Three slot sensors are screwed to the flat side of a linear axis, and the moving carriage passes close by. Each sensor needs a packing piece that keeps it out of the carriage's way.

Datum: the axis's side face, measured outward.

- The carriage stands out 0.5 mm beyond the side face, at the height of the sensor's body. At least 1 mm of air is wanted.
- Sensor foot: 26 × 7 mm, corners rounded to 2 mm, 3 mm thick, with M3 screws 19 mm apart.
- The screws are 8 mm long under the head. They pass foot, packing and a 1.2 mm wall, then need the full 1.8 mm of a square nut.
- No load except the screws' clamping; dry air.
- 4,500 a year.

Two neighbours settle the thickness. The carriage's 0.5 mm and 1 mm of air ask for at least 1.5 mm. The screw allows at most 8 − 3 − 1.2 − 1.8 = 2 mm before the nut loses thread. Standard 2 mm sheet meets both and leaves 1.5 mm of air.

The outline copies the sensor's foot, 26 × 7 mm with 2 mm corners, so nothing sticks out and the foot is supported all over. Two 3.4 mm holes, 19 mm apart, pass the M3 screws.

DC01 steel doesn't creep under the screws as a plastic packing could, so the sensor keeps its setting. The piece is cut by laser, needs no tool and no bend, and is tumbled and zinc-plated against rust. Both faces are alike, so it can't be fitted the wrong way round.

CAD program (build123d, mm):

```python
"""Sensor shim. Holds a sensor clear of the passing slider; it has the outline of the sensor's foot."""

from build123d import *

CLEARANCE = {2.5: 2.9, 3: 3.4, 4: 4.5}
FOOT_L = 26
FOOT_H = 7
FOOT_R = 2
FOOT_HOLES = 19
SHIM_T = 2


def shim_outline():
    with BuildSketch() as outline:
        RectangleRounded(FOOT_L, FOOT_H, FOOT_R)
        with GridLocations(FOOT_HOLES, 0, 2, 1):
            Circle(CLEARANCE[3] / 2, mode=Mode.SUBTRACT)
    return outline.sketch


with BuildPart() as shim:
    extrude(shim_outline(), SHIM_T)

result = shim.part
```
